- Carries an elbow's torque from the clutch in the middle to an arm bar on each side: 5.3 N m when the clutch slips, half to each end.
- Datum: mid-length; "right" is the clutch pin's side.
- Two ball bearings of 8 mm bore, each from 17.6 to 22.6 mm out.
- Clutch hub: 8.02 mm bore, held by a 3 × 12 mm spring pin at 6.8 mm right.
- Switch cam: 8.02 mm bore, from 9.1 to 14.6 mm left, held by an M3 set screw that must find its angle by itself.
- Seen from the right end, the pin's axis lies 25° anticlockwise from the set screw's direction.
- Bar drivers: 3 mm plates with 5.98 mm square holes, 23 to 26 mm out, two sides square to the set screw. The bars lie on their outer faces.
- An M3 screw enters each end to hold a cap.

Hub, cam and bearings all have bores of nominally 8 mm, so one plain diameter runs from end to end. It is ground to 8.005 mm, which seats the bearings and leaves the hub and cam 0.015 mm to slide on, and every part goes on from an end. The length is 51.8 mm, which leaves each end 0.1 mm below its driver's face, so the bars seat on the drivers and not on the shaft.

Each end is milled to a 6 mm square. The drivers' holes are 0.02 mm smaller, so they press on without play. At each square, 2.65 N m / (0.208 × 6³ mm³) gives about 60 MPa in shear, a little more with the M3 hole, which 303 stainless stands, and it turns and taps easily.

A flat, 4 mm long and 3.5 mm from the axis, sets the cam's angle under its screw. The pin's hole is drilled at 25° to the screw that bears on that flat, so clutch, cam and bars are timed by the shaft alone. The M3 threads are 9 mm deep.

CAD program (CadQuery, mm):

```python
"""Cross shaft."""

import math

import cadquery as cq

FLEXION, FLEXION_RANGE = 132, (5, 135)
CROSS_PIN_D, CROSS_PIN_L, CROSS_PIN_Y = 3, 12, 6.8
JOURNAL_FIT = 0.005
OVERRUN = 2
SHAFT_D = 8
SHAFT_FLATS = 6
DRIVER_T = 3
CAM_L = 5.5
CAM_Y = 9.1
CAM_FLAT = 3.5
CAM_FLAT_W = 4
CAM_FLAT_ANGLE = -45
BAR_Y = 26

STOP_GAP = (180 - (FLEXION_RANGE[1] - FLEXION_RANGE[0])) / 2 - OVERRUN  # degrees between the centres of the elbow's fixed stop pin and the clutch hub's stop bar, where they meet
HUB_TILT = STOP_GAP + FLEXION_RANGE[1] + OVERRUN - FLEXION
SHAFT_END, DRIVER_Y, PIN_ANGLE = BAR_Y - 0.1, BAR_Y - DRIVER_T, HUB_TILT + FLEXION - CAM_FLAT_ANGLE
SHAFT_TAP = 9

shaft = (
    cq.Workplane("XY")
    .circle((SHAFT_D + JOURNAL_FIT) / 2)
    .extrude(SHAFT_END, both=True)
    .faces("<Z or >Z")
    .chamfer(0.3)
)

# the bar driver is pressed on this square
flats = (
    cq.Workplane("XY")
    .workplane(offset=DRIVER_Y)
    .rect(2 * SHAFT_D, 2 * SHAFT_D)
    .rect(SHAFT_FLATS, SHAFT_FLATS)
    .extrude(DRIVER_T)
)
shaft = shaft.cut(flats).cut(flats.mirror("XY"))

for end in (">Z", "<Z"):
    shaft = shaft.faces(end).workplane(origin=(0, 0, 0)).hole(3, SHAFT_TAP)

# clocks the cam
cam_flat = cq.Workplane("XY", origin=(CAM_FLAT, 0, -CAM_Y - CAM_L / 2)).box(
    2, SHAFT_D, CAM_FLAT_W, centered=(False, True, True)
)
shaft = shaft.cut(cam_flat)

pin_direction = (math.cos(math.radians(PIN_ANGLE)), math.sin(math.radians(PIN_ANGLE)), 0)
cross_pin = (
    cq.Workplane(cq.Plane(origin=(0, 0, CROSS_PIN_Y), xDir=(0, 0, 1), normal=pin_direction))
    .circle(CROSS_PIN_D / 2)
    .extrude(CROSS_PIN_L / 2, both=True)
)
shaft = shaft.cut(cross_pin)

result = shaft
```
